- Closes a window in a drone's deck, through which a power board is reached, and is the floor for the flight controller.
- Datum: the window's centre. The window is 81 mm along x and 116 mm along y.
- Beneath: a sponge gasket round the window, 1.5 mm thick, to be squeezed to 1 mm by steel rings, 8 mm across, at the screws.
- M4 threads in the deck at x ±29.5, y ±65.
- On top, on foam pads: a controller of 54 × 72 mm and 87 g, and a hub of 46 × 24 mm and 22 g.
- Thirteen leads pass through a rubber strip made for a 9 × 77 mm slot, centred on (33.5, −5.5).
- Room: another seal's inner edge runs at x ±49; at the −x corners it slants from |y| 69 to x −39, |y| 79.
- Opened only for repairs; 300 a year.

The load is about 110 g of electronics, so stiffness against the gasket matters more than strength. A 2 mm sheet of 6061-T6 stays flat between its four screws and gives the foam pads a plain surface. Laser cutting makes outline, holes and slot in one step, with no tool to pay for.

The sheet is 93 × 144 mm. That laps the window by 6 mm at the x edges and by 14 mm at the y edges. The wider laps take the screws and their rings outside the window, with 3 mm of sheet beyond each ring. In x it ends 2.5 mm short of the other seal, and 5 mm corner radii clear the slanted corners.

The screw holes are 4.5 mm. The lead slot lies wholly over the window, near its +x edge, so leads drop straight into the bay. Its ends have 4 mm radii for the rubber strip.

The part in CadQuery (millimetres):

```python
"""Avionics hatch."""

import cadquery as cq

CLEAR = {3: 3.4, 4: 4.5, 5: 5.5, 10: 10.5}
PLATE_T = 2
HATCH = ((183, 276), 144)
HATCH_SCREWS = ((200, 259), 65)
ENTRY_X = 263
ENTRY_MIDDLE = -5.5
ENTRY_SLOT = (9, 77)
SIDES = (1, -1)

HATCH_POINTS = [(x, side * HATCH_SCREWS[1]) for x in HATCH_SCREWS[0] for side in SIDES]


def rounded(length, width, radius, thickness, at=(0, 0)):
    return (
        cq.Workplane("XY")
        .center(*at)
        .rect(length, width)
        .extrude(thickness)
        .edges("|Z")
        .fillet(radius)
    )


def panel(span, width, thickness):
    return rounded(span[1] - span[0], width, 5, thickness, at=(sum(span) / 2, 0))


def hatch_sheet(thickness, points, opening, hole_d=CLEAR[4]):
    holes = (
        cq.Workplane("XY")
        .pushPoints([*HATCH_POINTS, *points])
        .circle(hole_d / 2)
        .extrude(thickness)
    )
    return panel(*HATCH, thickness).cut(holes).cut(opening)


def make_avionics_hatch():
    """Shuts the front bay and carries the flight controller. Drawn from the drone's middle: the window's centre lies at x = 229.5, y = 0"""
    return hatch_sheet(PLATE_T, [], rounded(*ENTRY_SLOT, 4, PLATE_T, at=(ENTRY_X, ENTRY_MIDDLE)))


result = make_avionics_hatch()
```
